Design the near wall of the drive housing on a painting robot's forearm. It shuts out overspray and carries a bar with four valves. Positions are (distance behind the housing's front, height over the tube's axis), in mm.

- The bay to close runs from 0 to 166 back and from −146 to 124 high. An electrical case above it, 0 to 76 back, runs up to 193.
- Threads M5 wait in the front wall at (6, −120), (6, −40) and (6, 40), in the oil manifold at (6, 110), and in the case at (36, 144) and (16, 172).
- A valve bar, 54 wide and centred 72 back, lies on your outer face from −135 to 176. M6 screws hold it from outside at −108, 20 and 150. Two of its valves, 44 in diameter, reach inward at heights 82 and −42.
- A sheet cover laps your rear edge, with M4 screws at −100 and 80.

Bar and valves weigh about 2.2 kg. The case weighs about 1.4 kg and has its own near wall; it stands on the manifold, held only by its two screws through your plate. All swing with the arm. 20 a year.

Flat, with many holes and an irregular outline: this is a plate part, milled from 12 mm aluminium 6061. It weighs about 1.55 kg.

The fastenings set the thickness. The M6 screws of the valve bar can have up to two diameters of thread, with no nuts to hold inside a closed housing. The rear edge is thick enough for the cover's M4 threads. The six M5 screws sit in counterbores 6 mm deep, which keeps their heads below the face and leaves 6 mm of metal under them.

The outline follows the bay, then steps up behind the valve bar to 178 mm, and on to 193 mm to cover the case's near wall and take the two screws that hold it. Inner corners have radii of 6.5 and 10 mm, so an ordinary end mill can cut them.

Two 46 mm holes pass the 44 mm valves with 1 mm all round.

The part in build123d (millimetres):

```python
"""Side plate. Near wall of the drive block; it also holds the grey case.

x runs forward from the elbow's axis, so the housing's front lies at x = -200; y points outward, and z is the height over the tube's axis.
"""

import math
from build123d import *

PITCH = {3: 0.5, 4: 0.7, 5: 0.8, 6: 1, 8: 1.25, 10: 1.5, 12: 1.75, 16: 2, 20: 2.5}
CLEAR = {3: 3.4, 4: 4.5, 5: 5.5, 6: 6.6, 8: 9, 10: 11, 12: 13.5, 16: 17.5, 20: 22}
SINK = {3: 6.5, 4: 8, 5: 9.5, 6: 11, 8: 15, 10: 18, 12: 20, 16: 26}
SMALL_VALVE = (44, 36, 13)
FLANGE_X = (-200, -181)
DRIVE_Y = 78
DRIVE_Z = (-146, 124)
DRIVE_REAR = -366
SIDE_T = 12
BAR_X = -272
BAR_R = 27
BAR_Z = (-135, 176)
BOSS_Z = (82, -42)
BAR_SCREWS = (-108, 20, 150)
SIDE_SCREWS = ((-206, -120), (-206, -40), (-206, 40), (-206, 110), (-236, 144), (-216, 172))
CASE_X = (-276, -200)
CASE_TOP = 193
X, Y, Z = Vector(1, 0, 0), Vector(0, 1, 0), Vector(0, 0, 1)
UP = (Align.CENTER, Align.CENTER, Align.MIN)
CUT = Mode.SUBTRACT


def facing(at, way):
    """A place whose z points along way."""
    return Location(Plane(origin=at, z_dir=way))


def closed(runs):
    """A face from runs of (start, middle, end) arcs and single corners, joined by straight lines."""
    with BuildSketch() as face:
        with BuildLine():
            for run, after in zip(runs, runs[1:] + runs[:1]):
                if len(run) == 3:
                    ThreePointArc(*run)
                if (run[-1] - after[0]).length > 1e-4:
                    Line(run[-1], after[0])
        make_face()
    return face.sketch


def outline(*corners):
    """A polygon of corners (u, v) or (u, v, radius)."""
    points, runs = [Vector(*c[:2]) for c in corners], []
    for k, corner in enumerate(corners):
        p = points[k]
        if len(corner) == 2:
            runs.append([p])
            continue
        a, b = (points[k - 1] - p).normalized(), (points[(k + 1) % len(points)] - p).normalized()
        half, r = math.acos(a.dot(b)) / 2, corner[2]
        runs.append([p + a * (r / math.tan(half)), p + (a + b).normalized() * (r / math.sin(half) - r), p + b * (r / math.tan(half))])
    return closed(runs)


def slab(sketch, axis, start, end, mode=Mode.ADD):
    """Extrudes a sketch between two stations: drawn in (y, z) along X, (x, z) along Y, (x, y) along Z."""
    plane, way = {"X": (Plane.YZ, X), "Y": (Plane.XZ, Y), "Z": (Plane.XY, Z)}[axis]
    extrude(Pos(way * start) * plane.location * sketch, amount=end - start, dir=way, mode=mode)


def drill(points, way, d, depth, mode=CUT):
    with Locations(*[facing(p, way) for p in points]):
        Cylinder(d / 2, depth, align=UP, mode=mode)


def spot_face(points, way, d, depth):
    """A recess with a flat floor."""
    drill(points, way, d, depth)


def tap_drill(d, pitch):
    return round(d - pitch + 0.01, 1)


def tap_through(points, way, d, depth):
    drill(points, way, d, depth)


def tap(points, way, d, depth, pitch=None):
    """A blind thread, with the tap drill running on below it."""
    pitch = pitch or PITCH[d]
    drill(points, way, d, depth)
    drill(points, way, tap_drill(d, pitch), depth + 2.5 * pitch)


def counterbore(points, way, size, through, sink=None):
    drill(points, way, CLEAR[size], through)
    spot_face(points, way, SINK[size], sink or size + 1)


COVER_REAR_Z = (-100, 80)


def on_y(y, points):
    return [Vector(x, y, z) for x, z in points]


SIDE_Y = DRIVE_Y + SIDE_T
BAR_HOLES = [(BAR_X, z) for z in BAR_SCREWS]

front, (low, top) = FLANGE_X[0], DRIVE_Z
with BuildPart() as plate:
    slab(outline((front, low, 3), (front, CASE_TOP, 3), (CASE_X[0], CASE_TOP, 3), (CASE_X[0], BAR_Z[1] + 2, 6.5), (BAR_X - BAR_R - 2, BAR_Z[1] + 2, 6), (BAR_X - BAR_R - 2, top, 10),
                 (DRIVE_REAR, top, 3), (DRIVE_REAR, low, 3)), "Y", DRIVE_Y, SIDE_Y)
    drill(on_y(SIDE_Y, [(BAR_X, z) for z in BOSS_Z]), -Y, SMALL_VALVE[0] + 2, SIDE_T)
    counterbore(on_y(SIDE_Y, SIDE_SCREWS), -Y, 5, SIDE_T)
    tap_through(on_y(SIDE_Y, BAR_HOLES), -Y, 6, SIDE_T)
    tap([(DRIVE_REAR, DRIVE_Y + SIDE_T / 2, z) for z in COVER_REAR_Z], X, 4, 10)

result = plate.part
```
